Housing for the motor controller of a wet, shaking cave rover. One per rover, five rovers a year. Datum: middle of the box's underside, x along its length.

- The board, 101 × 69 mm, hangs from the lid. The stack reaches 25.1 mm below the lid's underside.
- Lid: 1.9 mm plate, 113 × 88 mm, its corners cut from (56.5, 35.5) to (43, 44). Six 2.9 × 13 mm tapping screws at x 0 and ±36, y ±40.5.
- A 3 mm foam frame under the lid must be squeezed to 2 mm, however hard the screws are driven.
- Four rubber mounts below, with M3 studs 6 mm long, at (±48, ±18).
- Room: x ±60, y ±46, lid top no higher than 35 mm. At the corners the frame's tie bolts, at x ±52 and 36 mm up, reach in to y −40 and +42; the box is lowered past them.
- No water may get in, by the fastenings either.

Bosses, flange and collars on a thin tub suit powder printing, and five a year rule out a mould. The material is PA12, painted because sintered nylon is porous.

The tub is 108 × 76 × 29 mm with 2 mm walls, so the board has 1.5 mm all round. With the lid 2 mm above the rim, 29 mm of depth leaves about 4 mm under the stack.

A 2.5 mm flange follows the lid's outline. The six screws go into blind bosses outside the tub's wall, so a leaking screw hole leads nowhere. Round each one stands a collar 2 mm high: the lid stops there, and the foam is squeezed by exactly a third.

The mounts screw into M3 inserts in four floor bosses, 9 mm high. Their holes are 7 mm deep and closed above, so the floor stays sealed.

The model, in FreeCAD:

```python
"""Electronics box."""

import FreeCAD as App
import Part
from FreeCAD import Vector
from math import acos, sin, tan

floor_holes = [(x, y) for x in (-48, 48) for y in (-18, 18)]
insert_hole = 4
insert_l = 5.7
pilot = 2.2
box_l = 108
box_w = 76
box_h = 29
box_wall = 2
lid_stop = 2
lid_stop_d = 5.4
lid_corner = [(56.5, 35.5, 5), (43, 44, 8)]   # cut back to pass the tie bolts
lid_screws = [(x, y) for x in (-36, 0, 36) for y in (-40.5, 40.5)]


def corners(points, z=0):
    """For each corner (x, y, radius): where its rounding starts, its middle and its end."""
    spots, out = [Vector(x, y, z) for x, y, r in points], []
    for k, (x, y, r) in enumerate(points):
        back = (spots[k - 1] - spots[k]).normalize()
        on = (spots[(k + 1) % len(spots)] - spots[k]).normalize()
        half = acos(back.dot(on)) / 2
        out.append((spots[k] + back * (r / tan(half)),
                    spots[k] + (back + on).normalize() * (r / sin(half) - r),
                    spots[k] + on * (r / tan(half))))
    return out


def outline(points, z=0):
    """A face inside corners (x, y, radius)."""
    turns, edges = corners(points, z), []
    for (start, middle, end), following in zip(turns, turns[1:] + turns[:1]):
        edges.append(Part.Arc(start, middle, end).toShape())
        edges.append(Part.LineSegment(end, following[0]).toShape())
    return Part.Face(Part.Wire(edges))


def lid_outline(z=0):
    right = [(x, -y, r) for x, y, r in lid_corner[::-1]] + lid_corner
    return outline(right + [(-x, -y, r) for x, y, r in right], z)


def rounded_rectangle(length, width, radius, z=0):
    x, y = length / 2, width / 2
    return outline([(-x, -y, radius), (x, -y, radius), (x, y, radius), (-x, y, radius)], z)


def cylinders(spots, radius, height, z=0):
    return [Part.makeCylinder(radius, height, Vector(x, y, z)) for x, y in spots]


box = rounded_rectangle(box_l, box_w, 5).extrude(Vector(0, 0, box_h))
lid_rim = lid_outline(box_h - 2.5).extrude(Vector(0, 0, 2.5))
box = box.multiFuse([lid_rim] + cylinders(lid_screws, 3.3, 12, box_h - 12)).removeSplitter()
cavity = rounded_rectangle(box_l - 2 * box_wall, box_w - 2 * box_wall, 3, box_wall)
box = box.cut(cavity.extrude(Vector(0, 0, box_h)))

# The lid stops on six collars, with its foam squeezed by a third
box = box.multiFuse(cylinders(lid_screws, lid_stop_d / 2, lid_stop, box_h)).removeSplitter()
box = box.cut(cylinders(lid_screws, 1.5, lid_stop, box_h))
box = box.cut(cylinders(lid_screws, pilot / 2, 10, box_h - 10))

box = box.multiFuse(cylinders(floor_holes, 4.5, insert_l + 3.3)).removeSplitter()
box = box.cut(cylinders(floor_holes, insert_hole / 2, insert_l + 1.3))

result = box.removeSplitter()
Part.show(result)
```
